This leg stands in the centre of a three-leg transformer core and meets both yokes in the middle of their length.

- Flux: 11.3 mWb peak at 60 Hz, at most 1.5 T, with as little loss as the steel allows.
- Each yoke has a V notch of 90 degrees, open towards the leg. The notch's point lies 160 mm from the leg's centre and its mouth 125 mm.
- Through the 115 mm stack, the notches step 5 mm to the left and right by turns. Where the lower notch is shifted left, the upper one is shifted right.
- The coil that goes over the leg has a bore of 72 x 117 mm.
- Strips are laid by hand, so mix-ups should be hard to make.

A thousand are needed a year. The finished core is varnished and baked.

The leg is a stack of 0.23 mm grain-oriented strips, sheared with the grain along their length. At 70 mm wide and 115 mm thick, 96% steel, it runs at 0.0113/0.00773 = 1.46 T and leaves the coil 1 mm a side.

Each end is a 90 degree point that fills the yoke's notch, so the flux splits left and right along 45 degree joints. Tip to tip the strip spans 320 mm in height, and both long edges are 250 mm.

The points sit 5 mm off the strip's middle line, to opposite sides at top and bottom. Such a strip looks the same after half a turn in its own plane, and turned over it gives the other shift. One shape therefore serves the whole stack, flipped by turns, and the joints lap by 10 mm. A strip laid the wrong way up doesn't fit its notch, which shows the mistake at once.

The model, in FreeCAD:

```python
"""Middle leg."""

import FreeCAD as App
import Part
from FreeCAD import Vector

LEG_W = 70
STACK = 115
WINDOW_H = 250
LAP, BOOKS = 10, 23  # the joints lap every two strips; drawn in books of 5 mm
YOKE_OFF = (WINDOW_H + LEG_W) / 2


def packet(outline):
    """A stack of like core strips, shifted to and fro so that each book bridges the joints of the next."""
    strips = []
    for i in range(BOOKS):
        y = STACK * (0.5 - i / BOOKS)
        points = [Vector(px, y, pz) for px, pz in outline((-1) ** i * LAP / 2)]
        face = Part.Face(Part.makePolygon(points + points[:1]))
        strips.append(face.extrude(Vector(0, -STACK / BOOKS, 0)))
    return strips[0].multiFuse(strips[1:]).removeSplitter()


x, z = LEG_W / 2, WINDOW_H / 2

result = packet(lambda shift: [(shift, -YOKE_OFF), (x, -z - shift), (x, z - shift),
                               (-shift, YOKE_OFF), (-x, z + shift), (-x, shift - z)])
Part.show(result)
```
